A servo between the two legs of a small walking robot tilts them from side to side. The link wanted here passes the servo's torque to both legs at the front.

Datum: the servo's axis.
- The legs turn on M3 screws 13 mm to the left and right, by 15° each way.
- The servo's double horn lies against the link's rear face. It is 32 mm long, with holes for 2 mm screws 12.5 mm either side of the axis.
- The horn sits between two posts. Their inner faces are 6.9 mm from the axis.
- The horn's centre screw, with a 4 mm head, must be reached from the front.
- Another link runs parallel above. Its lower edge is 22.5 mm up, and about 1 mm closer at full tilt.
- Torque: 0.15 N m at stall.
- 50 a year.

The horn can't lie along the link. Its screws at 12.5 mm would land on the leg pivots at 13 mm, and its arms would run into the posts. So the horn stands upright and the link becomes a cross.

The upright arm is 32 mm long, like the horn, and ends 16 mm above the axis, clear of the upper link. It is 5.5 mm wide. At stall each horn screw pushes with 0.15 / 0.025 = 6 N, which bends the arm's root by about 3 MPa. That is little for 3 mm acrylic.

The crossbar is 37 × 9.5 mm and leaves almost 4 mm beyond each pivot hole. A 7.5 mm hole in the middle lets the driver through to the centre screw. The 2 mm fillets strengthen the inner corners beside it.

Outline and horn holes are laser cut. The pivot holes are drilled to 3.1 mm, because the link turns on them.

The model, in build123d:

```python
"""Cross link. The lower front link: its upright arms are bolted to the hip servo's horn."""

from build123d import *

THIN = 3
PIVOT_HOLE = 3.1  # drilled: runs on an M3 screw
M2_HOLE = 2.2
LEAD_IN = 0.3  # chamfer on the drilled holes
HORN_PITCH = 25  # between the two holes that are opened for M2
LEG_PITCH = 26
CROSS_L, CROSS_H, CROSS_ARM_L, CROSS_ARM_W, CROSS_R, CROSS_HOLE = 37, 9.5, 32, 5.5, 2, 7.5
Y_LEFT, Y_RIGHT = -LEG_PITCH / 2, LEG_PITCH / 2
END_PIVOTS = [(y, 0) for y in (Y_LEFT, Y_RIGHT)]

with BuildPart() as part:
    with BuildSketch() as outline:
        Rectangle(CROSS_L, CROSS_H)
        Rectangle(CROSS_ARM_W, CROSS_ARM_L)
        fillet(outline.vertices(), CROSS_R)
        Circle(CROSS_HOLE / 2, mode=Mode.SUBTRACT)
        with GridLocations(0, HORN_PITCH, 1, 2):
            Circle(M2_HOLE / 2, mode=Mode.SUBTRACT)
    extrude(amount=THIN)
    with Locations((0, 0, THIN)), Locations(*END_PIVOTS):
        CounterSinkHole(PIVOT_HOLE / 2, PIVOT_HOLE / 2 + LEAD_IN, THIN, 90)

result = part.part
```
